Needed: the cover for the back of a prosthetic hand, 200 a year. It protects a circuit board and the knuckles from knocks, gives the hand its shape under a glove, and comes off for repairs with hand tools.

Datum: centre of the wrist plate's underside, in mm; x to the thumb, y to the back, z to the fingers.
- Knuckle axes at x 23, 4.5, −14, −32.5, with y 6, 6, 5, 3 and z 86, 88.5, 83.5, 78.5.
- Each finger is 14.7 wide there, and its back sweeps a radius of 20.8 as it closes.
- Fixing points facing back: an M2.5 thread at x −4.75, z 61, its face at y 21; an M2 thread at x 0, z 11, its face at y 16.
- The thumb needs the side beyond x 15 open: in front of y 6 from z 14 to 19, and in front of y 11 from z 19 to 48.
- The wrist plate's top is at z 2.
- On the little finger's side the palm cover meets this one at y 0, up to z 49.2.

The shape is a curved shell with hoods and inside bosses. At 200 a year a mould for it wouldn't pay, so it is printed in PA12, which is tough enough for knocks.

The wall is 1.3 mm. The shell is 73.5 mm wide at the knuckles and starts level with the wrist plate's top. Each finger gets its own hood, which ends 12.5 mm beyond the knuckle axis. Between the knuckles the surface dips by up to 2.5 mm, like a real hand's.

The fingers leave gaps of 18.5 − 14.7 = 3.8 mm. In each gap a rib 1.8 mm thick stands under the skin, with 1.0 mm to the finger on either side, and stiffens the hoods where nothing else supports them.

Two bosses inside reach down to the fixing points. The screw heads sink into them, so nothing catches the glove. The thumb's side is cut away with large radii.

CAD program (CadQuery, mm):

```python
"""Dorsal fairing. Covers the back and hoods each knuckle."""

import math
import cadquery as cq

FINGER_PITCH, INDEX_X = 18.5, 23
FINGER_X = [INDEX_X - k * FINGER_PITCH for k in range(4)]
SEAT_Z = (62, 64.5, 59.5, 54.5)  # 24 below the knuckle axes
CLEAR = {1.6: 1.8, 2: 2.2, 2.5: 2.7, 3: 3.2}
SUNK_HEAD = 2.24  # ISO 10642: head over thread
PLATE_T = 2
COVER_WALL = 1.3
BACK_Y = (11, 13.5)
BAR_SCREWS = [(FINGER_X[k] - FINGER_PITCH / 2 + aside, z) for k, (aside, z) in enumerate(((2, 64), (0, 61), (0, 57)))]  # the middle one is this part's upper fixing point
STANDOFF_L, FAIRING_SEAT = 10, 23.3
FAIRING_SCREW, FOOT_BACK = (0, 11), 16
BACK_ROWS = [(2, -24, 22.5, 18.2, 14, 0), (10, -26.3, 22.5, 20.4, 14, 0), (18, -28.8, 22.7, 22, 13.5, 0), (26, -31.2, 23.2, 23.3, 13, 0), (34, -33.7, 24.5, 24.5, 13, 0),
             (42, -36.4, 27, 25.6, 13, 0), (50, -39.5, 29.5, 26.6, 12, 0), (58, -41.2, 31.2, 27.4, 10.5, 0.2), (66, -41.5, 31.9, 28, 9.3, 0.7), (74, -41.5, 32, 28.5, 8.8, 1.5),
             (82, -41.5, 32, 28.8, 8.8, 2.2), (90, -41.5, 32, 28.7, 8.8, 2.5), (98, -41.5, 32, 26.6, 8.8, 2.5), (106, -41.5, 32, 21, 8.8, 2.5)]
HOOD = 36.5  # end of each hood, above SEAT_Z


def polar(r, degrees):
    return r * math.cos(math.radians(degrees)), r * math.sin(math.radians(degrees))


def prism(points, start, end):
    """Extrudes corners (y, z) or (y, z, radius) along x."""
    body = cq.Workplane("YZ", origin=(start, 0, 0)).polyline([p[:2] for p in points]).close().extrude(end - start)
    for y, z, *radius in points:
        if radius:
            corner = cq.selectors.NearestToPointSelector(((start + end) / 2, y, z))
            body = body.edges(corner).fillet(radius[0])
    return body


def rod(at, d, length):
    """A cylinder from a point along +y."""
    return cq.Workplane("XZ", origin=at).circle(d / 2).extrude(-length)


def skin_section(row, lean, wall):
    """One section of the back, drawn in by wall."""
    z, x0, x1, depth, r, dip = row
    x0, x1, depth, r = x0 + wall * lean[0], x1 - wall * lean[1], depth - wall * lean[2], r - wall
    bend = [polar(r, a) for a in (0, 22.5, 45, 67.5)]
    flat = [x1 - r + (x0 - x1 + 2 * r) * k / 18 for k in range(19)]
    points = [(x1, -2), (x1, (depth - r - 2) / 2), *[(x1 - r + u, depth - r + v) for u, v in bend],
              *[(x, depth - dip * math.sin(math.pi * k / 6) ** 4) for k, x in enumerate(flat)],
              *[(x0 + r - u, depth - r + v) for u, v in bend[::-1]], (x0, (depth - r - 2) / 2), (x0, -2)]
    points = [cq.Vector(x, y, z) for x, y in points]
    return cq.Wire.assembleEdges([cq.Edge.makeSpline(points, parameters=list(range(len(points)))), cq.Edge.makeLine(points[-1], points[0])])


def skin(wall=0.0):
    """The solid back of the hand; with a wall, the room under its cover."""
    rows = BACK_ROWS
    rows = [(2 * rows[0][0] - rows[1][0], 2 * rows[0][1] - rows[1][1], *rows[0][2:]), *rows]
    pairs = [(rows[max(k - 1, 0)], rows[min(k + 1, len(rows) - 1)]) for k in range(len(rows))]
    leans = [[math.hypot(1, (b[i] - a[i]) / (b[0] - a[0])) for i in (1, 2, 3)] for a, b in pairs]
    body = cq.Solid.makeLoft([skin_section(row, lean, wall) for row, lean in zip(rows, leans)])
    y0, z0, z1 = 0.05 - wall, PLATE_T - wall, rows[-1][0] - 2 + wall
    room = cq.Workplane("XY", origin=(-60, y0, z0)).box(120, 40 - y0, z1 - z0, centered=False)
    return cq.Workplane(obj=body).intersect(room)


bar_x, bar_z = BAR_SCREWS[1]
foot_x, foot_z = FAIRING_SCREW

inside = rod((bar_x, BACK_Y[0] + STANDOFF_L, bar_z), 7.5, 10).union(rod((foot_x, FOOT_BACK, foot_z), 7, 10))
for k in range(3):
    x, z = FINGER_X[k] - FINGER_PITCH / 2, min(SEAT_Z[k:k + 2])
    inside = inside.union(prism([(4, z + 5.6), (4, z + 19, 3), (22, z + 29), (32, z + 29), (32, z + 13)], x - 0.9, x + 0.9))
inside = inside.intersect(skin(COVER_WALL / 2))

above = cq.Workplane("XY", origin=(-60, -5, 84)).box(120, 45, 36, centered=False)
for x, z in zip(FINGER_X, SEAT_Z):
    hood = cq.Workplane("XY", origin=(x - 10.2, -5, 60)).box(20.4, 45, z + HOOD - 60, centered=False).edges("|Y").fillet(7)
    above = above.cut(hood)

fairing = (
    skin()
    .cut(skin(COVER_WALL))
    .union(inside)
    .cut(above)
    .cut(prism([(-5, 13.5), (11.5, 13.5, 5), (11.5, 48, 8), (8.3, 58, 8), (8.3, 88, 8), (18, 102), (-5, 102)], 15, 40))  # opening for the thumb
    .cut(prism([(-5, 49.2), (8.3, 49.2, 0.5), (8.3, 82, 8), (15, 95), (-5, 95)], -50, -30))
    .cut(rod((bar_x, BACK_Y[0], bar_z), CLEAR[2.5], 20))
    .cut(rod((bar_x, FAIRING_SEAT, bar_z), 5, 20))
    .copyWorkplane(cq.Workplane("ZX", origin=(foot_x, FOOT_BACK + 3.8, foot_z)))
    .cskHole(CLEAR[2], SUNK_HEAD * 2, 90, depth=5)
    .cut(rod((foot_x, FOOT_BACK + 3.8, foot_z), SUNK_HEAD * 2, 5))
)

result = fairing
```
